The leg is one of four corner supports in the welded frame of a 450 kg floor machine. Heights are from the floor.

- It stands on a lower side rail whose top is at 136 mm, and carries an upper side rail whose underside is at 678 mm. Both rails are 50 mm wide, with corners rounded to 8 mm.
- At the leg, cross rails of the same 50 × 50 × 4 mm tube, 716 mm long, join the left and right side rails, below and above.
- A 2 mm side wall lies flat on the rails' outer faces and is fixed to the leg too, so the leg needs a flat face flush with them. A rear wall lies in the same way on the backs of the two rear legs, which are flush with the rails' ends.
- On an uneven floor two diagonal legs may carry the whole machine.
- A carriage on the deck pushes sideways with up to 1,300 N, shared by the four legs. The deck may sway 0.2 mm at most, without help from the walls.
- Indoor use; it must not corrode.
- 480 a year.

Weight hardly matters here: half of 450 kg is 2.2 kN, about 3 MPa in a 50 × 50 × 4 mm tube. Sway decides the section. With both ends welded, each leg takes 325 N over 542 mm, and 325 × 542³ / (12 × 210,000 × 238,000) = 0.09 mm if the rails hold its ends square. The cross rails bend too, and add 325 × 542² × 716 / (12 × 210,000 × 238,000) = 0.11 mm. That makes 0.20 mm in all, with no margin, so the frame's sway is to be tested.

The 50 mm square matches the rails, so its outer face lies flush for the wall. Across the rail the welds are plain fillets, except at the back of a rear leg: there the leg's edges are bevelled with a grinder, welded and ground flush for the rear wall. On the two sides along the rail the leg stands over the rail's rounded corners, with a gap that opens to 8 mm. The outer groove is filled with weld and ground flush for the side wall. The inner one is shut in by the end of the cross rail, so it is filled and ground level before the last of the three tubes is set; a fillet then joins leg and cross rail. S235 welds without preheating.

The leg is sawn to 542 mm, the distance between the rails, with both ends square. It has no holes or threads. Powder coating follows after welding, so that the joints are covered as well.

CAD program (CadQuery, mm):

```python
"""Leg, upright along z. The origin is at its middle, 407 mm above the floor."""

import cadquery as cq

DECK = 772
SHEET = 2

WALL_LOW = 70
TUBE, TUBE_WALL, FOOT_PLATE, BED_PAD, BED = 50, 4, 16, 12, 30
BED_TOP = DECK - SHEET
BASE_Z, TOP_Z = WALL_LOW + FOOT_PLATE + TUBE / 2, BED_TOP - BED - BED_PAD - TUBE / 2
LEG_LENGTH = TOP_Z - BASE_Z - TUBE


def frame_tube(length):
    outer = cq.Workplane("XY").box(TUBE, TUBE, length).edges("|Z").fillet(2 * TUBE_WALL)
    inner = (
        cq.Workplane("XY")
        .box(TUBE - 2 * TUBE_WALL, TUBE - 2 * TUBE_WALL, length)
        .edges("|Z")
        .fillet(TUBE_WALL)
    )
    return outer.cut(inner)


result = frame_tube(LEG_LENGTH)
```
